- Carries a gripping tool at the lower end of a robot arm's last link. Other tools must fit too, so the face follows ISO 9409-1-80-6-M8: six M8 on an 80 mm circle, a 50 mm centring recess and an 8 mm pin.
- The present tool has a centring spigot 5 mm long. Its screws reach 10 mm into this part.
- Behind, it is welded to the end of a steel hollow section, 50 × 90 mm with 3 mm walls. Two opposite M8 holes lie outside the middles of its 90 mm sides.
- A sensor's lead, 4 mm thick, passes through the middle into the hollow section.
- The 100 kg load has its centre about 400 mm below the face. On a 20° slope it pulls sideways with 340 N.
- Two a year; salt spray.

Since the pattern is a standard, the outside and the thickness are what I can choose. The disc is 100 mm across, which leaves 6 mm outside each M8 hole and just covers the hollow section; at the section's corners the weld runs out to the rim. It is S355, like any weldable link, and turned, because face, recess and rim are all round. Against the salt it is painted with the link after welding; face, recess and holes stay bare for their fits. When the tool goes on, face, recess and pin hole are greased; the M8 threads are kept free of grease and get thread lock, which also keeps the salt out.

At 15 mm thick it stays stiff over the open tube and holds the screws' full 10 mm. The load's side pull makes 340 N × 0.4 m = 136 N m, so the worst screw sees about 1.3 kN with its share of the weight, little for an M8.

The recess is 6 mm deep, so the 5 mm spigot centres the tool without touching bottom and the faces meet. A 24 mm bore behind it lets the sensor's lead through. The pin hole goes right through, 5 mm clear of the section. The M8 holes stop short of the back: right through, four of them would open 2 mm under the section's 3 mm walls, and the weld there, 1 mm from the thread, would break into it. So all six M8 are made from the face after welding, drilled 14 mm deep with a flat-bottomed drill, as a common drill's 2 mm point would come through the back, and tapped 11 mm with a bottoming tap, which still takes the screws' 10 mm and leaves the walls whole.

The part in FreeCAD (millimetres):

```python
"""Tool flange. z = 0 is the face that takes the tool, and +z points down, toward the tool; x runs along the hollow section's 90 mm side."""

import FreeCAD as App
import Part
from FreeCAD import Vector
from math import cos, radians, sin

LEAD_IN = 0.5


def circle_of(radius, angles):
    return [(radius * cos(radians(a)), radius * sin(radians(a))) for a in angles]


FLANGE_D, FLANGE_T, FLANGE_RECESS, FLANGE_DOWEL = 100, 15, 50, 8  # ISO 9409-1-80-6-M8
FLANGE_SCREWS, FLANGE_DOWEL_AT = circle_of(40, range(30, 360, 60)), circle_of(40, [60])
FLANGE_THREAD, FLANGE_CORE = (8, 11), (6.8, 14)  # across, deep; made after welding, flat-bottomed, to stop 1 short of the hollow section's walls


def rod_of(d, z0, z1, at=((0, 0),)):
    """Round stock along z."""
    return [Part.makeCylinder(d / 2, z1 - z0, Vector(x, y, z0)) for x, y in at]


def pierce(shape, points, d):
    """Holes right through a plate."""
    return shape.cut(rod_of(d, -200, 200, points))


def shaft(d, z0, z1, lead=LEAD_IN):
    """A plain round with a chamfer at each end."""
    rod = Part.makeCylinder(d / 2, z1 - z0, Vector(0, 0, z0))
    return rod.makeChamfer(lead, [e for e in rod.Edges if isinstance(e.Curve, Part.Circle)])


flange = shaft(FLANGE_D, -FLANGE_T, 0)
flange = pierce(flange, [(0, 0)], 24)
flange = flange.cut(rod_of(FLANGE_RECESS, -6, 0))
flange = flange.cut(Part.makeCone(FLANGE_RECESS / 2, FLANGE_RECESS / 2 + LEAD_IN, LEAD_IN, Vector(0, 0, -LEAD_IN)))
for d, deep in (FLANGE_THREAD, FLANGE_CORE):
    flange = flange.cut(rod_of(d, -deep, 0, FLANGE_SCREWS))
flange = pierce(flange, FLANGE_DOWEL_AT, FLANGE_DOWEL)

result = flange.removeSplitter()
Part.show(result)
```
